The astronaut's face is a dark, shiny window in the front of a toy helmet. It must hide the motors and wiring behind it and look like part of one smooth dome.

Take the helmet's centre as datum. The helmet's front is an ellipsoid with half axes of 24 mm across and 23 mm in height and depth. A raised rim frames an oval opening, 38.8 wide and 25.4 high, centred 0.6 mm below the datum. Behind the rim is a recess that reaches 0.9 mm beyond the opening all round. The rim's underside lies 0.05 mm outside the ellipsoid. The part goes in from behind and stays for good.

The toy weighs 20.5 g and will bump into walls face first. Every gram costs flight time. We build 200,000 a year.

Gloss black ABS hides the works without paint, and a polished injection mould gives the shine directly. The wall is an even 0.95 mm.

The outside follows the helmet's ellipsoid but stands 0.02 mm proud of it. That leaves a 0.03 mm bond line under the rim. The oval is drawn 0.8 mm larger than the opening, with 0.1 mm of play in the recess at the brow and the sides. The sloping edge trims it lower down: the rim laps it by 0.6 mm at the chin and by only 0.3 mm at the two lower corners. Even with the part pushed up and sideways by its play, over 0.1 mm of cover is left there. So the rim hides the edge all round, but the glue must be laid thinly at those corners, or it will squeeze out onto the shiny face.

The edge stands square to the dome. At the sides the dome has already turned 56° from the front. An edge cut straight back would meet the surface there at 34° and leave a thin, sharp lip, which would fill badly and chip.

The model, in build123d:

```python
"""Visor. Its edge stands square to the dome. The helmet's centre is at (0, 0, 49), and the face looks toward -y."""

from functools import cache
from math import asin, copysign, cos, pi, sin
from build123d import *

FRONT, BACK = -1, 1  # along y; the helmet's front and back halves meet on y = 0
VISOR_WALL = 0.95
SEAT_GAP = 0.03  # bond line between the rim and the visor
HELMET_Z, HELMET_R, HELMET_HALF_W = 49, 23, 24
HELMET_DEPTH = {FRONT: HELMET_R, BACK: 20.5}
VISOR_Z, VISOR_HALF_W, VISOR_HALF_H, VISOR_FULLNESS = 48.4, 19.4, 12.7, 2.2
VISOR_LAP = 0.8  # under the rim


def facing(way, y, x=0, z=0):
    """A place at (x, y, z) whose own z points to the front or to the back."""
    return Location(Plane((x, y, z), x_dir=(-way, 0, 0), z_dir=(0, way, 0)))


@cache
def helmet(inset=0, half=FRONT, z=HELMET_Z):
    """A ball, a little wider than high."""
    with BuildPart() as ball:
        with Locations(Plane((0, 0, z), x_dir=(0, -half, 0), z_dir=(1, 0, 0))):
            Sphere(HELMET_R - inset)
        scale(by=((HELMET_HALF_W - inset) / (HELMET_R - inset), (HELMET_DEPTH[half] - inset) / (HELMET_R - inset), 1), about=(0, 0, z))
    return ball.part


def visor_oval(half_w, half_h):
    def full(value):
        return copysign(abs(value) ** (2 / VISOR_FULLNESS), value)

    turns = [(k + 0.5) * pi / 8 - pi / 2 for k in range(16)]
    with BuildSketch() as oval:
        with BuildLine():
            Spline([(half_w * full(cos(t)), half_h * full(sin(t))) for t in turns], periodic=True)
        make_face()
    return oval.sketch


@cache
def visor_prism(grow):
    """The visor's oval, grown all round and drawn through the front of the helmet."""
    with BuildPart() as prism:
        with BuildSketch(Plane(facing(FRONT, -4, 0, VISOR_Z))):
            add(visor_oval(VISOR_HALF_W + grow, VISOR_HALF_H + grow))
        extrude(amount=HELMET_R)
    return prism.part


half_w, half_h = VISOR_HALF_W + VISOR_LAP, VISOR_HALF_H + VISOR_LAP
edge_y = HELMET_R * cos(asin(half_w / HELMET_HALF_W)), HELMET_R * cos(asin(half_h / HELMET_R))  # at the sides; at brow and chin
with BuildPart() as visor:
    for y in (8, HELMET_R + 1):
        with BuildSketch(Plane(facing(FRONT, -y, 0, HELMET_Z + (VISOR_Z - HELMET_Z) * y / edge_y[1]))):
            add(visor_oval(half_w * y / edge_y[0], half_h * y / edge_y[1]))
    loft()
    add(visor_prism(VISOR_LAP), mode=Mode.INTERSECT)
    add(helmet(SEAT_GAP - 0.05), mode=Mode.INTERSECT)
    add(helmet(VISOR_WALL + SEAT_GAP - 0.05), mode=Mode.SUBTRACT)

result = visor.part
```
